Two thin bearings carry the shoulder of a robot arm. Their outer rings, 171.45 mm across, are clamped in a row when the rear housing is screwed down. The lengths in that row add up differently on every arm, by about a quarter of a millimetre either way.

Something must fill the gap between the last outer ring and the housing's shoulder, nominally 0.5 mm. When the housing seats, the rings should be pinched by 0.02 to 0.07 mm.

The shoulder's inner edge is at 82 mm radius, with a 0.5 mm chamfer. The outer ring's face runs from 82.2 to 85.3, and the inner ring, which turns, ends at 79.8. The housing bore is 171.48 mm. Thrust is under 1 kN, in dry air. Two arms a year.

Holding every length in the row to a few hundredths would be costly. Measuring the finished stack and choosing one thin ring is easier.

The ring is cut by laser from 304 shim sheet. Its thickness must be the measured gap plus the pinch: at the nominal gap of 0.5 that is a 0.55 sheet, which pinches the rings by 0.05. The program draws the ring 0.5 thick, which would fill that gap without any pinch. Sheet from 0.3 to 0.8 covers the expected scatter. The allowed pinch is 0.05 mm wide, so sheets in steps of 0.05 nearly always include one that fits. The sheet arrives with an even thickness, and only the outline needs cutting. The burr is then stoned off flush on both faces, as a few hundredths of it would upset the pinch.

The outside is 171.05 mm, which drops into the bore with 0.2 mm to spare all round. The inside is 164 mm, level with the housing's shoulder, and clears the turning inner ring by 2.2 mm.

The face is 1,855 mm², of which about 1,490 mm², from 82.5 to 85.3 mm radius, is squeezed between the shoulder and the outer ring. The clamping loads it far more than the thrust, but even 100 kN would give only about 67 MPa, under a third of the steel's yield point. The ring therefore keeps its thickness.

CAD program (FreeCAD, mm):

```python
"""Bearing shim. The stack is measured, and this is cut from the sheet, 0.3 to 0.8 thick, that leaves a pinch of 0.02 to 0.07 when the rear housing seats."""

import FreeCAD as App
import Part
from FreeCAD import Vector

ROLL_BEARING = (152.4, 171.45, 9.5)
ROLL_SHIM, ROLL_SHOULDER_R = 0.5, 82

piece = Part.makeCylinder(ROLL_BEARING[1] / 2 - 0.2, ROLL_SHIM)
piece = piece.cut(Part.makeCylinder(ROLL_SHOULDER_R, ROLL_SHIM + 2, Vector(0, 0, -1)))

result = piece
Part.show(result)
```
